Design the piece that joins a swivel castor to the steel arm above it, at each corner of a satellite stand that weighs 400 kg loaded. The arm is 96 mm wide and 30 mm thick, and its flat underside is 165 mm above the floor. The castor is 155 mm high and centred under the arm; its top plate is 100 x 85 mm and 3 mm thick, with four holes for M8 at 80 mm along the arm and 60 mm across it. If the stand rocks on two wheels on a slope, one carries up to 2.8 kN. Castors must be replaceable. Four pieces a year.

Arm and castor leave 165 − 155 = 10 mm, so the piece is a 10 mm plate. It is laser-cut from S235, which welds well to the arm.

The bolt holes lie under the arm, where no nut could be reached. They are therefore tapped M8 through the plate. An M8 x 12 bolt passes the castor's 3 mm plate and enters 9 mm of thread, so it stops short of the arm and a castor can be changed from below.

The plate is 130 mm square. That leaves 17 mm beyond each side of the arm as a ledge for the weld, and it supports the whole castor plate. Lying flat against the arm, the plate carries the wheel's load mainly in compression. Corners are rounded to 8 mm, and the piece is tumbled before welding and painted afterwards.

CAD program (CadQuery, mm):

```python
"""Castor pad: x runs along the arm, and z = 0 is the face on the castor, 155 above the floor."""

import cadquery as cq

FRAME_TOP = 245
TUBE_H = 50
FRAME_UNDER = FRAME_TOP - TUBE_H
EAR_T = 30
EAR_UNDER = FRAME_UNDER - EAR_T
CASTOR_H = 155
CASTOR_HOLES = (80, 60)
CASTOR_PAD, CASTOR_PAD_T = 130, EAR_UNDER - CASTOR_H

pad = (
    cq.Workplane("XY")
    .box(CASTOR_PAD, CASTOR_PAD, CASTOR_PAD_T, centered=(True, True, False))
    .edges("|Z")
    .fillet(8)
    .faces(">Z")
    .workplane(origin=(0, 0, CASTOR_PAD_T))
    .rarray(*CASTOR_HOLES, 2, 2)
    .hole(8)
)

result = pad
```
